Job: hold the flat front window of a drone's camera and close the end of its barrel. The camera flies among crop spray, so the glass gets wiped often and is sometimes replaced.

- Barrel: 86 mm outside, 82.2 mm bore. It can be drilled near its end.
- Glass: 58 mm across, 2 mm thick, bonded, fitted from the front.
- The lens sits behind, on the same axis. Its opening is 16 mm across, 28 mm behind the barrel's end, and it sees 60 degrees at its widest. Nothing may enter that view.
- The ring must come off without opening the camera's body.
- Number: 60 a year.

I sinter the ring in black-dyed PA12. It carries almost no load, and 60 a year wouldn't repay a mould.

A spigot 82 mm across and 9 mm long slides into the barrel, and the outside steps up to 86 mm to run flush with it. Six small bosses inside the spigot take radial screws through the barrel's wall. They are reached from outside, so the ring comes off with the camera closed.

The glass drops into a 58.2 mm pocket from the front and is bonded on a ledge with a 52 mm opening. The ledge's front is 29 mm ahead of the lens opening. At 30 degrees each side the view there has a radius of 8 + 29 × tan 30° = 24.7 mm, inside the ledge's 26.

Ahead of the glass the ring steps and flares to 76 mm. Its rim stands 9 mm in front of the glass, which shields it from knocks and stays out of view.

The part in build123d (millimetres):

```python
"""Lens ring."""

import math
from collections import namedtuple
from build123d import *

Turned = namedtuple("Turned", "outside inside grooves axis", defaults=((), (), "Z"))  # corners (d, z[, radius]) from the low end to the high end; grooves (d, from, to)
Drill = namedtuple("Drill", "at along d depth tap sink", defaults=(0, None))  # tap: depth of thread, d being its size; sink: counterbore (d, depth)
PILOT = {2.2: 1.7, 2.9: 2.3, 3.5: 2.8}  # for tapping screws in nylon
PITCH = {2.5: 0.45, 3: 0.5, 4: 0.7, 5: 0.8, 6: 1, 8: 1.25, 10: 1, 12: 1.5, 14: 1}  # fine from M10


def polar(r, angle):
    return r * math.cos(math.radians(angle)), r * math.sin(math.radians(angle))


BARREL_D = 86
BARREL_Y = -96
BARREL_SCREW_Y = BARREL_Y + 5
BARREL_WAYS = [(x, 0, z) for x, z in (polar(1, 60 * k) for k in range(6))]
LENS_RING = Turned([(81, -9), (82, -8.5), (82, 0), (BARREL_D, 0), (BARREL_D, 10), (82, 12)], [(78, -9), (78, 3), (62, 3), (62, -0.5), (52, -0.5), (52, 1), (58.2, 1), (58.2, 5), (66, 5), (66, 7), (76, 9), (76, 12)])
CUT = Mode.SUBTRACT
ON_BED = (Align.CENTER, Align.CENTER, Align.MIN)


def outline(corners, plane=Plane.XY):
    """A sketch from corners (u, v) or (u, v, radius)."""
    corners = [c for c, after in zip(corners, [*corners[1:], corners[0]]) if math.dist(c[:2], after[:2]) > 1e-6]
    if sum(a[0] * b[1] - b[0] * a[1] for a, b in zip(corners, [*corners[1:], corners[0]])) < 0:
        corners.reverse()
    with BuildSketch(plane) as sketch:
        Polygon(*[c[:2] for c in corners], align=None)
        for u, v, radius in (c for c in corners if len(c) > 2 and c[2]):
            fillet(sketch.vertices().sort_by_distance((u, v, 0))[0], radius)
    return sketch.sketch


def rod(at, along, d, length, mode=Mode.ADD):
    with Locations(Plane(at, z_dir=along)):
        Cylinder(d / 2, length, align=ON_BED, mode=mode)


def spin(shape, mode=Mode.ADD):
    """Revolves a turned section, and cuts its grooves."""
    inside = shape.inside or [(0, shape.outside[0][1]), (0, shape.outside[-1][1])]
    axis, plane = (Axis.Z, Plane.XZ) if shape.axis == "Z" else (Axis.X, Plane.YX)
    revolve(outline([(d / 2, *rest) for d, *rest in [*shape.outside, *inside[::-1]]], plane), axis, mode=mode)
    rim = max(c[0] for c in shape.outside) / 2 + 1
    for d, low, high in shape.grooves:
        revolve(outline([(d / 2, low), (rim, low), (rim, high), (d / 2, high)], plane), axis, mode=CUT)


def drill(holes):
    """Plain, counterbored and tapped holes; a thread stands at its major diameter."""
    for hole in holes:
        rod(hole.at, hole.along, hole.d - PITCH[hole.d] if hole.tap else hole.d, hole.depth, CUT)
        if hole.tap:
            rod(hole.at, hole.along, hole.d, hole.tap, CUT)
        if hole.sink:
            rod(hole.at, hole.along, *hole.sink, CUT)


z, spigot = BARREL_Y - BARREL_SCREW_Y, LENS_RING.inside[0][0] / 2
with BuildPart() as bezel:
    spin(LENS_RING)
    for x, _, y in BARREL_WAYS:
        rod((x * (spigot + 1), y * (spigot + 1), z), (-x, -y, 0), 6, 6)
    drill([Drill((0, 0, z), (x, y, 0), PILOT[2.2], BARREL_D) for x, _, y in BARREL_WAYS])

result = bezel.part
```
